This is the stop button's visible part on a robotic mower, to be found at a glance and hit with the flat hand; it must sink 5 mm. The datum is the midpoint between the tops of two sliding posts, which stand 19 mm to each side and have sockets 6.8 mm wide and 8 deep, with access for screws from below. A spring 15.5 mm across pushes up with 8 to 10 N, 7 mm ahead of that point, and the posts' fixed guides, 14.5 mm across, end 5 mm below it. The well around it reaches 24 mm back, 32 mm ahead and 40 mm to each side, narrowing from the spring backward to about 47 mm across its back corners, with its floor 25.6 mm down, where rain and grit collect. 30,000 a year.

A flat hand needs a large target, so the cap fills the well but for a gap of 1 mm: 54 mm long and about 79 wide. It is moulded in red ASA, which holds its colour outdoors.

The wall is 2.4 mm, and the top stands that much above the posts. When pressed, the ceiling lands on the posts' guides after 5 mm, so a blow goes into the lid and not into the spring. The skirt reaches 17.6 mm down, which leaves 3 mm for grit under it at full travel.

Two bosses, 6.6 mm thick and 8 long, stand in the posts' sockets and take screws from below, so none shows on top. A short ring centres the spring, and a rib on each side of it stiffens the top. The mould parts at the skirt's edge, hidden in the well.

The model, in CadQuery:

```python
"""Stop cap. x runs forward and z up; the midpoint between the tops of the posts lies at (81, 0, 201.6)."""

import math
import cadquery as cq

FINE_DRAFT, LEAST_DRAFT = 0.6, 0.52
SMALL = (2.9, 2.3, 3.3, 6.6)
STOP_PLAN = [(58, 23, 6), (88, 39.5, 18), (112, 39, 9)]
STOP_SHOULDER_PLAN = [(59, 22, 5), (88, 37.5, 16), (111, 37, 8)]
STOP_TOP_PLAN = [(62, 19, 4), (87, 32.5, 12), (106, 32, 5)]
STOP_TOP, STOP_SHOULDER, STOP_SKIRT, STOP_WALL, STOP_TRAVEL = 204, 200, 184, 2.4, 5
STOP_CEILING = STOP_TOP - STOP_WALL
WELL_FLOOR = STOP_SKIRT - STOP_TRAVEL - 3  # room for grit under the pressed cap
STOP_POST = (81, 19)
STOP_BOSS_END = 193.6
STOP_SPRING_AT = (88, 0)
STOP_SPRING = (1, 15.5, 6, 42, STOP_CEILING - WELL_FLOOR)


def whole(half):
    """A symmetric outline from its left half."""
    return [(x, -y, r) for x, y, r in half] + half[::-1]


def outline(corners, z, grow=0.0):
    """A wire at height z through corners (x, y, radius), grown by an even margin."""
    points, rounds = [cq.Vector(x, y) for x, y, _ in corners], []
    for k, corner in enumerate(corners):
        into = (points[k] - points[k - 1]).normalized()
        out = (points[(k + 1) % len(points)] - points[k]).normalized()
        turn = into.getAngle(out)
        point = points[k] + cq.Vector(into.y + out.y, -into.x - out.x) * (grow / (1 + into.dot(out)))
        radius = corner[2] + grow
        back = radius * math.tan(turn / 2)
        middle = point + (out - into).normalized() * (radius / math.cos(turn / 2) - radius)
        rounds.append((point - into * back, middle, point + out * back))
    wire = cq.Workplane("XY", origin=(0, 0, z)).moveTo(rounds[-1][2].x, rounds[-1][2].y)
    for start, middle, end in rounds:
        wire = wire.lineTo(start.x, start.y).threePointArc((middle.x, middle.y), (end.x, end.y))
    return wire.wire().val()


def post(d, root, tip, at, angle=FINE_DRAFT):
    """A boss or core pin that is d across at its tip."""
    length = abs(tip - root)
    root_radius = d / 2 + length * math.tan(math.radians(angle))
    return cq.Workplane(
        obj=cq.Solid.makeCone(root_radius, d / 2, length, cq.Vector(*at, root), cq.Vector(0, 0, tip - root))
    )


def pilot(screw, mouth, end, at):
    """The cored hole of a thread-forming screw, with its draft."""
    return post(screw[1] - abs(end - mouth) * math.tan(math.radians(LEAST_DRAFT)), mouth, end, at, LEAST_DRAFT)


def rib(y, thick, root, tip):
    """A rib along the cap, thick at its root."""
    front, back = STOP_PLAN[-1][0], STOP_PLAN[0][0]
    plane = cq.Plane(origin=((front + back) / 2, y, root), xDir=(1, 0, 0), normal=(0, 0, tip - root))
    return cq.Workplane(plane).rect(front - back, thick).extrude(abs(tip - root), taper=FINE_DRAFT)


def spring_spigot(seat, way):
    """A short ring that centres one end of the stop spring."""
    r = STOP_SPRING[1] / 2 - STOP_SPRING[0] - 0.3
    return (
        cq.Workplane("XZ", origin=(*STOP_SPRING_AT, 0))
        .polyline([(r - 1.6, seat - way), (r, seat - way), (r - 0.3, seat + 3 * way), (r - 1.4, seat + 3 * way)])
        .close()
        .revolve(360, (0, 0), (0, 1))
    )


def stop_body(depth, base):
    """Upright sides, and facets from the shoulder to the top; depth behind their skin."""
    levels = (
        (STOP_PLAN, base, depth),
        (STOP_SHOULDER_PLAN, STOP_SHOULDER - 0.6 * depth, depth),
        (STOP_TOP_PLAN, STOP_TOP - depth, 0.3 * depth),
    )
    return cq.Workplane(obj=cq.Solid.makeLoft([outline(whole(plan), z, -less) for plan, z, less in levels], True))


def make_stop_cap():
    cap = (
        stop_body(0, STOP_SKIRT)
        .edges()
        .filter(lambda e: e.BoundingBox().zmin > STOP_SHOULDER - 0.1 and e.BoundingBox().zlen < 0.1)
        .fillet(1.5)
        .cut(stop_body(STOP_WALL, STOP_SKIRT - 1))
    )
    # A rib on each side of the spring, its spigot, and bosses that stand in the sockets of the posts
    for side in (1, -1):
        cap = cap.union(
            rib(side * STOP_POST[1] / 2, 1.4, STOP_CEILING + 1, STOP_CEILING - 8)
            .intersect(stop_body(STOP_WALL / 2, STOP_SKIRT))
        )
    posts = [(STOP_POST[0], side * STOP_POST[1]) for side in (1, -1)]
    for at in posts:
        cap = cap.union(post(SMALL[3], STOP_CEILING + 1, STOP_BOSS_END, at))
    cap = cap.union(spring_spigot(STOP_CEILING, -1))
    for at in posts:
        cap = cap.cut(pilot(SMALL, STOP_BOSS_END, STOP_CEILING, at))
    return cap


result = make_stop_cap()
```
